The fixed half of a small outrunner motor for a racing quadcopter is built on this part, which passes 12 N of thrust and 0.17 N m of torque into the arm below. Heights count from the arm's top face: a wound stator with an 11 mm bore sits from 5.6 to 12.1 mm, with its winding hanging down to 4.1 mm, and two 4 x 9 x 4 mm ball bearings carry the shaft at 2.5 to 6.5 mm and 9.5 to 13.5 mm. Four M3 screws come up through the arm on a 16 mm circle and reach 3 mm above it, and three 1.8 mm wires must leave side by side along the arm, between two screws. It runs at 29,000 rpm in dust and open air; make 12,000 a year.

Both bearings and the stator must share one axis, since the air gap outside the stator is small. That makes this a turned part, with a bearing seat bored at each end. I choose 7075-T6 because the post is thin: 10.94 mm outside and 9.02 mm inside leave a wall of 0.96 mm.

A web between the seats gives each bearing a shoulder. The stator rests on a step 12.6 mm wide and is bonded to the post. The torque pulls with 0.17 / 0.0055 = 31 N over 225 mm² of bond, or 0.14 MPa.

The foot is 22 mm wide and 3 mm thick, tapped right through, so the screws use its whole depth and end 1.1 mm below the winding. Four slots 5.8 mm wide are milled between the screw holes. One takes the three wires, 5.6 mm together, and the others save weight.

CAD program (CadQuery, mm):

```python
"""Motor base."""

import cadquery as cq

M3 = 3
MOTOR_PCD = 16
STATOR_Z = 5.6
STATOR_BORE = 11
GLUE_GAP = 0.03
BASE_D, BASE_T, BASE_SHOULDER_D, BASE_SLOT_W, BASE_SLOT_R, BASE_WEB_BORE = 22, 3, 12.6, 5.8, 7, 7.6
BEARING_D = 9
BEARING_W = 4
BEARING_Z = (2.5, 9.5)
POST_H = BEARING_Z[1] + BEARING_W
BEARING_GLUE = 0.02
LEAD_IN = 0.3


BASE_POST, BASE_SEAT = STATOR_BORE / 2 - GLUE_GAP, (BEARING_D + BEARING_GLUE) / 2
BASE_OUTSIDE = [(BASE_POST - LEAD_IN, POST_H), (BASE_POST, POST_H - LEAD_IN), (BASE_POST, STATOR_Z), (BASE_SHOULDER_D / 2, STATOR_Z),
                (BASE_SHOULDER_D / 2, BASE_T), (BASE_D / 2 - 0.5, BASE_T), (BASE_D / 2, BASE_T - 0.5), (BASE_D / 2, 0)]
BASE_UPPER_SEAT = [(BASE_SEAT + LEAD_IN, POST_H), (BASE_SEAT, POST_H - LEAD_IN), (BASE_SEAT, BEARING_Z[1]),
                   (BASE_WEB_BORE / 2, BEARING_Z[1])]
BASE_LOWER_SEAT = [(BASE_WEB_BORE / 2, BEARING_Z[0] + BEARING_W), (BASE_SEAT, BEARING_Z[0] + BEARING_W), (BASE_SEAT, LEAD_IN),
                   (BASE_SEAT + LEAD_IN, 0)]


def base_slot():
    """The phase wires leave through one of the four."""
    length = BASE_D / 2 + 3 - BASE_SLOT_R
    return (
        cq.Workplane("XY", origin=(BASE_SLOT_R, 0, 0))
        .box(length, BASE_SLOT_W, BASE_T, centered=(False, True, False))
        .edges("|Z")
        .fillet(1.6)
    )


base = (
    cq.Workplane("XZ")
    .polyline(BASE_OUTSIDE + BASE_LOWER_SEAT[::-1] + BASE_UPPER_SEAT[::-1])
    .close()
    .revolve(360, (0, 0, 0), (0, 1, 0))
)
for angle in (0, 90, 180, 270):
    base = base.cut(base_slot().rotate((0, 0, 0), (0, 0, 1), angle))
base = (
    base.copyWorkplane(cq.Workplane("XY"))
    .polarArray(MOTOR_PCD / 2, 45, 360, 4)
    .circle(M3 / 2)
    .cutBlind(BASE_T)
)

result = base
```
